This panel closes the back of a tabletop machine's base and carries what is attached there; we need 25 a year. With x from the base's left end and h from the top of its floor, the opening spans x = 0 to 450 mm and h = −10 to 93 mm and is recessed 2 mm. The recess is open at both ends and below. M3 threads wait at x = 5 and 445, h = 20 and 64, and at x = 117 and 333, h = −5 and 88.5.

At h = 36 sit a 16 mm power socket (x = 85), a 12 mm fuse holder (120) and a 20 mm snap-in switch (180). A switch collar needs M4 threads at x = 156 and 204, h = 36, and an outside bag holder needs them at x = 365 and 411, h = 74. A circuit board behind x = 221 to 337 needs 10 cm² of air opening that no finger can enter. People will tug the power lead.

The recess allows 2 mm, and in that thickness the panel has to hold four M4 threads and resist a tugged lead. Plastic that thin would flex and would not hold pressed-in nuts, so I use aluminium sheet, laser-cut and powder-coated.

The panel is 450 × 102 mm, which leaves 0.5 mm free at top and bottom. Eight 3.8 mm holes take the M3 screws on all four sides, with room for small errors in the base. The four M4 threads are self-clinching nuts in 5.4 mm holes. These are drilled after laser cutting and plugged during coating, because powder would spoil the press fit.

Socket, fuse holder and switch get round holes of 16.4, 12.4 and 20 mm. For air I cut eleven upright slots of 40 × 3 mm, about 13 cm² in all. At 3 mm wide they keep fingers out.

The part in CadQuery (millimetres):

```python
"""Rear panel, drawn flat: y is h, and z = 0 is the outer face. Metal, and screwed on all four sides, so that it bears the bag holder and a pull on the plug."""

import cadquery as cq

CLINCH_HOLE = 5.4
LENGTH = 450
BOARD_T = 10  # thickness of the base's floor and end walls
WALL_H = 84
DECK_T = 12
REAR_T = 2
FLOOR_POCKET = (100, 83)
FLOOR_RIB = 8
WALL_X = (BOARD_T / 2, LENGTH - BOARD_T / 2)
REAR_SCREW_H = (20, 64)
REAR_LAP, REAR_GAP, REAR_SCREW_HOLE = 9, 0.5, 3.8
REAR_RIM_X = [LENGTH / 2 + k * (FLOOR_POCKET[0] + FLOOR_RIB) for k in (-1, 1)]  # screws into the deck, and into two ribs of the floor
REAR_SCREWS = [(x, h) for x in WALL_X for h in REAR_SCREW_H] + [(x, h) for x in REAR_RIM_X for h in (-BOARD_T / 2, WALL_H + REAR_LAP / 2)]
INLET_X, FUSE_X, SWITCH_X = 85, 120, 180
REAR_ROW_H = 36  # above the floor's top
INLET_HOLE, FUSE_HOLE, SWITCH_HOLE = 16.4, 12.4, 20
VENT_X, VENT_PITCH, VENTS, VENT = 280, 10, 11, (40, 3)
GUARD_SCREW_X = 24
BAG_X = 388
HOLDER_SCREWS = [(k * 23, -22) for k in (-1, 1)]  # from the bag's middle and the deck's top
REAR_HOLES = [(INLET_X, INLET_HOLE), (FUSE_X, FUSE_HOLE), (SWITCH_X, SWITCH_HOLE)]
HOLDER_NUTS = [(BAG_X + x, WALL_H + DECK_T + h) for x, h in HOLDER_SCREWS]
GUARD_NUTS = [(SWITCH_X + k * GUARD_SCREW_X, REAR_ROW_H) for k in (-1, 1)]

panel = (
    cq.Workplane("XY", origin=(0, REAR_GAP - BOARD_T, 0))
    .box(LENGTH, BOARD_T + WALL_H + REAR_LAP - 2 * REAR_GAP, REAR_T, centered=False)
    .faces(">Z")
    .workplane(origin=(0, 0, 0))
    .pushPoints(REAR_SCREWS)
    .hole(REAR_SCREW_HOLE)
    .pushPoints(HOLDER_NUTS + GUARD_NUTS)
    .hole(CLINCH_HOLE)
)
for x, d in REAR_HOLES:
    panel = panel.pushPoints([(x, REAR_ROW_H)]).hole(d)

result = (
    panel.center(VENT_X, WALL_H / 2)
    .rarray(VENT_PITCH, 1, VENTS, 1)
    .slot2D(*VENT, angle=90)
    .cutThruAll()
)
```
